- Lies on the end of a stator stack, so that a coil can be wound round each tooth without touching steel, rotor or housing.
- Stack, from its axis: bore 102, outside 165, twelve teeth 14 wide, one of them at 0 degrees. Three round holes of 4 lie on a 155 circle, one at -90 degrees.
- Each coil lies between radii 54.8 and 72.5 and builds up to 9.8 high. Two wires of 1.06 are wound together, with up to 120 N of pull.
- Slot liners stand 3 out of the stack.
- After winding, a closing strip 1 thick slides into each slot just inside the coils, at 53.75 from the axis.
- The rotor is 100 across. The housing's bore is 165 round the stack and narrows to 161 behind it. Screw heads begin 16.8 beyond the stack.
- Two per motor, one at each end: 6,000 yearly.

Twelve beds, their guards and the locating pegs make one moulding in PA6-GF30, parted on the face that lies on the stack.

The beds are 3 mm thick, level with the liners' ends. Their edges have R2, because a sharper bend would stretch the wire's enamel more. Guards 13 mm high keep the coil off rotor and housing; the highest turn reaches 12.8. A small step behind each inner guard starts the coil clear of the closing strip, whose outer face lies at 54.75. The step's draft of 1 degree takes its face back by 0.23 mm from foot to top, so a foot at 54.8 would end at 54.57, 0.18 mm into the strip's way. The foot therefore lies at 55.1, which leaves 54.87 at the top, 0.12 mm clear of the strip. At the bed the coil starts at 55.05, and keeps 17.45 of its 17.7 mm.

The pegs stand 134 mm apart, and shrinkage may shift that by about ±0.35 mm. Round pegs that fit the holes closely would bind. These are oval: 3.9 mm along their circle, which stops the ring from turning, and 2.8 mm along the radius, which leaves about 0.3 mm each way. If one peg takes the whole wire pull, its shear is 120 / 8.6 = 14 MPa.

CAD program (FreeCAD, mm):

```python
"""End insulator. Lies on the stack's end: a bed on each tooth, with guards that keep the coil off rotor and housing."""

from math import radians, tan

import FreeCAD as App
import Part
from FreeCAD import Vector

DRAFT = 1
STATOR_BORE = 102
SLOTS = 12
TOOTH_W = 14
TOOTH_TIP = 53.5
PEG_PCD, PEG_D, PEG_L, PEGS, PEG_FIRST = 155, 4, 3, 3, -90
PEG_W, PEG_T, PEG_DRAFT = PEG_D - 0.1, 2.8, 2  # oval pegs in round holes: close along their circle, free along the radius, the way the moulding shrinks
LINER_END = 3
INSULATOR_T, INSULATOR_H, INSULATOR_D, INSULATOR_ID, GUARD_W = LINER_END, 13, 159.5, 148.6, 18.5
BED_R = 2  # the edges of the insulator's beds, round which the wire is pulled
STEP_FOOT = 55.1  # draft takes the step's face back to 54.87 at the top; the closing strip reaches out to 54.75
Z = Vector(0, 0, 1)


def slope(length, angle):
    return length * tan(radians(angle))


def turned(points):
    """Revolves a half section, given as (radius, z), about the z axis."""
    section = Part.makePolygon([Vector(r, 0, z) for r, z in points + points[:1]])
    return Part.Face(section).revolve(Vector(0, 0, 0), Z, 360)


def guard_outline(z):
    """The guard's rounded rectangle at height z, drawn in by the draft."""
    d = slope(z, DRAFT)
    r = 0.5 - d
    x0, x1, y = guard[0] + 0.5, guard[1] - 0.5, GUARD_W / 2 - 0.5
    centres = [(x1, y), (x0, y), (x0, -y), (x1, -y)]
    arcs = [Part.makeCircle(r, Vector(cx, cy, z), Z, 90 * i, 90 * i + 90) for i, (cx, cy) in enumerate(centres)]
    ends = [
        (Vector(x1 + r, -y, z), Vector(x1 + r, y, z)),
        (Vector(x1, y + r, z), Vector(x0, y + r, z)),
        (Vector(x0 - r, y, z), Vector(x0 - r, -y, z)),
        (Vector(x0, -y - r, z), Vector(x1, -y - r, z)),
    ]
    edges = []
    for (start, end), arc in zip(ends, arcs):
        edges += [Part.makeLine(start, end), arc]
    return Part.Wire(edges)


def step_outline(z):
    """The step at height z; the draft rounds its inner corners against the guard."""
    d = slope(z, DRAFT)
    back, front, y = guard[1], STEP_FOOT - d, TOOTH_W / 2 - 1
    outer = Part.makePolygon([Vector(back, y - d, z), Vector(front, y - d, z), Vector(front, d - y, z), Vector(back, d - y, z)])
    inner = Part.makePolygon([Vector(back - d, -y, z), Vector(middle, -y, z), Vector(middle, y, z), Vector(back - d, y, z)])
    return Part.Wire(
        [Part.makeCircle(d, Vector(back, y, z), Z, 180, 270)]
        + outer.Edges
        + [Part.makeCircle(d, Vector(back, -y, z), Z, 90, 180)]
        + inner.Edges
    )


def peg_outline(depth):
    x, z = PEG_PCD / 2, -depth
    across = PEG_T / 2 - slope(depth, PEG_DRAFT)
    along = PEG_W / 2 - slope(depth, PEG_DRAFT)
    ellipse = Part.Ellipse(Vector(x, along, z), Vector(x + across, 0, z), Vector(x, 0, z))
    return Part.Wire([ellipse.toShape()])


guard, wall = (STATOR_BORE / 2 + 0.5, TOOTH_TIP - 0.1), INSULATOR_ID / 2
middle = sum(guard) / 2

ring = turned([
    (wall, 0),
    (INSULATOR_D / 2, 0),
    (INSULATOR_D / 2, INSULATOR_T),
    (wall + 2.2 - 0.2 * INSULATOR_T / INSULATOR_H, INSULATOR_T),
    (wall + 2, INSULATOR_H),
    (wall + 0.2, INSULATOR_H),
])

flank = [(TOOTH_W / 2, 0), (TOOTH_W / 2 - slope(INSULATOR_T, DRAFT), INSULATOR_T)]
section = [*flank, *[(-y, z) for y, z in flank[::-1]], flank[0]]
bed = Part.Face(Part.makePolygon([Vector(middle, y, z) for y, z in section])).extrude(Vector(wall + 1 - middle, 0, 0))
top_edges = [e for e in bed.Edges if e.BoundBox.XLength > 1 and e.CenterOfMass.z > INSULATOR_T / 2]
bed = bed.makeFillet(BED_R, top_edges)

plate = Part.makeLoft([guard_outline(0), guard_outline(INSULATOR_H)], True, True)
# a step that holds the coil out of the closing strip's way; its foot is sunk in the bed
step = Part.makeLoft([step_outline(INSULATOR_T / 2), step_outline(INSULATOR_H)], True, True)
tooth = plate.fuse(step).fuse(bed).removeSplitter()
teeth = [tooth.rotated(Vector(0, 0, 0), Z, i * 360 / SLOTS) for i in range(SLOTS)]

peg = Part.makeLoft([peg_outline(0), peg_outline(PEG_L)], True, True)
pegs = [peg.rotated(Vector(0, 0, 0), Z, PEG_FIRST + i * 360 / PEGS) for i in range(PEGS)]

result = ring.multiFuse(teeth + pegs).removeSplitter()
Part.show(result)
```
